This is the end piece of a rain roof over a mobile work deck, closing the gap under the roof's front and rear edges.

- The roof falls 4.6° to both sides from a middle ridge. Its edge ends 1,515 mm from the middle on each side.
- A steel end frame below the roof reaches 220 mm down from the ridge. Rain must not blow straight onto it.
- The deck's floor is 2,213 mm below the ridge. Keep at least 1.8 m of free height under the piece.
- Side pieces join at both corners. They will be cut to match this piece's height there.
- It must yield when branches brush it, and fold away with the roof cover.
- Sun, rain and wind all season; 50 a year.

Branches and folding rule out a rigid panel, so this is the same kind of coated tarpaulin cloth as a truck cover, 1 mm thick. It is cut flat and sewn to the roof cloth, with no frame of its own.

The upper edge follows the roof: 3,030 mm wide overall once sewn, with its peak in the middle. The lower edge is straight and level. I set it 248 mm below the ridge. That covers the end frame with 28 mm to spare and leaves 1,965 mm above the floor.

At the corners the roof has dropped by 122 mm, so the sewn piece is 126 mm high there, which is the finished height for the side cloths. Five straight cuts make the outline. It is symmetrical, so front and rear use the same piece.

The outline is the size to cut, with 20 mm of cloth for the seams along both sloping edges and both ends. This is turned in under the roof cloth and behind the side cloths, and sewn there; the spare square at each upper corner is folded in with it. Cut to the finished size, the piece would hang 20 mm too high and stop 20 mm short of each corner. So it is cut 3,070 mm wide, 268 mm high in the middle and 145 mm high at the ends. The lower edge has no seam and needs no extra cloth. I ask the designer of the side cloths for the same 20 mm at their upper edge: cut 146 mm high, they finish at 126 mm and end level with this piece.

The model, in CadQuery:

```python
"""Gable valance as cut, with cloth for its seams. Origin in the middle of its lower edge, z up; APEX_Z (the ridge) and VALANCE_Z (the lower edge) are heights above the ground."""

import math
import cadquery as cq

APEX_Z = 3548
ROOF_SLOPE = 4.6
ROOF_HALF = 1522
VALANCE_Z = 3300
SKIN_T = 1
SEAM = 20  # turned in along the roof and at both ends


def polar(r, angle):
    return r * math.cos(math.radians(angle)), r * math.sin(math.radians(angle))


def tan(angle):
    return math.tan(math.radians(angle))


VALANCE_X = polar(ROOF_HALF, ROOF_SLOPE)[0] - 2

# VALANCE_X is half the finished width; the sizes below are those to cut
half, rise = VALANCE_X + SEAM, APEX_Z - VALANCE_Z + SEAM / math.cos(math.radians(ROOF_SLOPE))
eave = rise - half * tan(ROOF_SLOPE)

result = (
    cq.Workplane("XZ")
    .polyline([(-half, 0), (half, 0), (half, eave), (0, rise), (-half, eave)])
    .close()
    .extrude(SKIN_T / 2, both=True)
)
```
